A magnetic encoder ring, 30 mm outside, 16 mm bore and 1.2 thick, has to turn with a motor shaft and face a reader on a circuit board. The shaft ends in a 19.8 mm diameter with two flats 18.6 apart. From that end face, the ring's back belongs 5.5 mm outward, and a brake hub begins 5.5 mm inward, free to slide 0.5 further. The brake's fixed end plate, with a 25.6 mm bore, begins 5.9 mm inward. A 15 mm tube comes out through the shaft, turns at its own speed, and needs steadying here by a 15 × 21 × 4 ball bearing. The air gap must be set to within 0.05 mm at assembly, with 0.5 mm of adjustment either way, and the ring has to come off again for service. There is no load beyond the bearing's drag. Yearly need: 6,000.

One piece carries both ring and bearing, so the tube is steadied close to the reader. It is turned from 6061-T6, which is ample for this load and doesn't disturb the magnetic tracks.

The shaft side is a 19.81 mm bore, 5.5 mm deep. Two opposed M2 set screws press on the flats, so the hub comes off without a puller. A 0.7 mm lip closes the bore to 18 mm. It stands on the shaft's end over a picked shim, which sets the air gap, and it keeps the shaft away from the bearing. The shim is 0.5 mm as drawn, and may come out anywhere from nothing to 1 mm. The thinnest shim sets the bore's depth, because the 27 mm boss ends level with the bore. With none, the boss reaches 5.5 mm inward and keeps 0.4 mm of air to the brake's fixed plate; with a 6 mm bore it would run 0.1 mm into that plate.

On the other side the bearing is pressed into a seat with 0.016 mm interference on the diameter. The seat is 4.3 mm deep, so the bearing lies 0.3 below the encoder ring, which overlaps it. The ring is bonded into a shallow pocket; its 0.8 mm rim centres the ring and leaves 0.4 mm standing proud toward the reader.

The part in CadQuery (millimetres):

```python
"""Motor encoder hub. z = 0 is the ring's back, +z runs inward, and the shaft's end lies at z = 5.5."""

import cadquery as cq

FIT = 0.02
PILOT_FIT = 0.005
BEARING_PRESS = 0.008
BRAKE_SEAT_R = 9.9
TUBE_BEARING_R = 10.5
TUBE_BEARING = 4
ENCODER_R = 15
ENCODER_RIM = 0.8
FAST_BOSS_R = 13.5
FAST_SEAT = 5.5  # with no shim the boss still clears the brake's fixed plate by 0.4
HUB_DISC = 1.2
HUB_LIP = 0.7
BEARING_SINK = 0.3
SET_SCREW = (2, 4)
FAST_STOP = BEARING_SINK + TUBE_BEARING + HUB_LIP


def profile(*corners):
    """A closed outline in XZ; a third number at a corner chamfers it."""
    points = []
    for k, corner in enumerate(corners):
        here, beside = cq.Vector(*corner[:2]), (corners[k - 1], corners[(k + 1) % len(corners)])
        points += [here + (cq.Vector(*c[:2]) - here).normalized() * corner[2] for c in beside] if len(corner) > 2 else [here]
    return cq.Workplane("XZ").polyline(points).close()


def ring_pocket(boss_r):
    """The corners of an encoder hub round its ring, whose seat is z = 0."""
    r, outside = ENCODER_R + FIT, ENCODER_R + FIT + ENCODER_RIM
    return (boss_r, HUB_DISC), (outside, HUB_DISC, 0.3), (outside, -ENCODER_RIM), (r, -ENCODER_RIM, 0.2), (r, 0)


def fast_hub_screws(r):
    return (
        cq.Workplane("XZ", origin=(0, 0, FAST_STOP + FAST_SEAT / 2))
        .circle(SET_SCREW[0] / 2)
        .extrude(r, both=True)
    )


def fast_hub_profile():
    """A lip parts the rotor shaft's end from the bearing that steadies the output tube."""
    top, bore, seat, lip = FAST_STOP + FAST_SEAT, BRAKE_SEAT_R + PILOT_FIT, TUBE_BEARING_R - BEARING_PRESS, BRAKE_SEAT_R - 0.9
    return profile((bore, top, 0.3), (FAST_BOSS_R, top, 0.3), *ring_pocket(FAST_BOSS_R), (seat, 0, 0.3), (seat, FAST_STOP - HUB_LIP), (lip, FAST_STOP - HUB_LIP), (lip, FAST_STOP), (bore, FAST_STOP))


hub = (
    fast_hub_profile()
    .revolve(360, (0, 0, 0), (0, 1, 0))
    .cut(fast_hub_screws(FAST_BOSS_R))
)

result = hub
```
